A profile rail needs a true seat on top of a welded hollow beam. The rail is 34 mm wide and 2,880 long, with 36 M8 screws at 80 mm pitch that reach 13 mm below its foot. Its flanks are straight from 1 to 9 mm above the foot.

Measure across from the rail's centre line and up from the beam's top. The rail's foot must lie at 21 mm. The beam is flat from 24 mm on the inner side to 44 mm on the outer side, but a moving cover leg passes 28 mm out. The guide blocks run 9.5 mm above the rail's foot.

One block presses with 10 kN, lifts with 6 kN or pushes sideways with 5 kN. The rail must be located sideways without measuring, and must stay straight after the bed's welding. Two per bed, 240 a year.

Welding pulls a 3 m bed out of line by more than a rail tolerates, so the seat goes on with stock and gets its shape afterwards. It starts as S235 flat bar, 50 x 25 mm, sawn to 2,890. Once the bed is welded and stress relieved, the bar is milled down to 21 mm.

The cut leaves a shoulder on the inner side, 7 mm wide and 4 mm high. The rail is clamped against it and is straight without a gauge. At 4 mm it bears on the straight part of the rail's flank and stays 5.5 mm under the blocks. The outer edge lies 26 mm from the centre line, 2 mm clear of the cover leg.

The 36 M8 threads are 15 mm deep, for the screws' 13 mm. They are blind, and the drill's point stops about 1.5 mm above the beam, so chips and coolant stay out of the joint.

CAD program (build123d, mm):

```python
"""Rail seat."""

import math
from collections import namedtuple
from build123d import *

DOWN = (0, 0, -1)
HANGING = (Align.CENTER, Align.CENTER, Align.MAX)
PITCH = {4: 0.7, 5: 0.8, 6: 1, 8: 1.25, 10: 1.5, 12: 1.75, 16: 2, 20: 2.5, 24: 3}
TAP_DRILL = {4: 3.3, 5: 4.2, 6: 5, 8: 6.8, 10: 8.5, 12: 10.2, 16: 14, 20: 17.5, 24: 21}
Holes = namedtuple("Holes", "d depth way at blind", defaults=[False])  # a pattern: size, depth, direction, mouths
RAIL_W = 34
RAIL_XS = [40 + 80 * k for k in range(-18, 18)]
SEAT_L, SEAT_W, SEAT_STOCK, SEAT_H, SHOULDER_W = 2890, 50, 25, 21, 7  # the shoulders face opposite ways, so that one of them takes a side load from either side
RAIL_TAPS = Holes(8, 15, DOWN, [(x, 0, SEAT_H) for x in RAIL_XS], True)


def facing(point, way, back=0):
    """The place of a hole or screw that points along way, drawn back from its mouth."""
    return Plane(Vector(point) - Vector(way) * back, z_dir=-Vector(way)).location


def mouths(holes, back=0):
    return Locations(*[facing(point, holes.way, back) for point in holes.at])


def drilled(holes, d=None, depth=None):
    """Cuts a pattern of plain holes; blind ones end in the drill's point."""
    r, depth = (d or holes.d) / 2, depth or holes.depth
    with mouths(holes):
        Cylinder(r, depth, align=HANGING, mode=Mode.SUBTRACT)
    if holes.blind:
        with mouths(holes, -depth):
            Cone(0, r, r * math.tan(math.radians(31)), align=HANGING, mode=Mode.SUBTRACT)


def tapped(holes):
    """Cuts a pattern of threads; blind ones are drilled two pitches deeper."""
    drilled(holes._replace(blind=False))
    if holes.blind:
        drilled(holes, TAP_DRILL[holes.d], holes.depth + 2 * PITCH[holes.d])


def slab(xs, ys, zs, mode=Mode.ADD):
    """A block between two values on each axis."""
    with Locations((min(xs), min(ys), min(zs))):
        Box(*(abs(b - a) for a, b in (xs, ys, zs)), align=Align.MIN, mode=mode)


def span(size, middle=0):
    return middle - size / 2, middle + size / 2


inner = -RAIL_W / 2 - SHOULDER_W
with BuildPart() as seat:
    slab(span(SEAT_L), (inner, inner + SEAT_W), (0, SEAT_STOCK))
    slab(span(SEAT_L), (-RAIL_W / 2, inner + SEAT_W), (SEAT_H, SEAT_STOCK), Mode.SUBTRACT)
    tapped(RAIL_TAPS)

result = seat.part
```
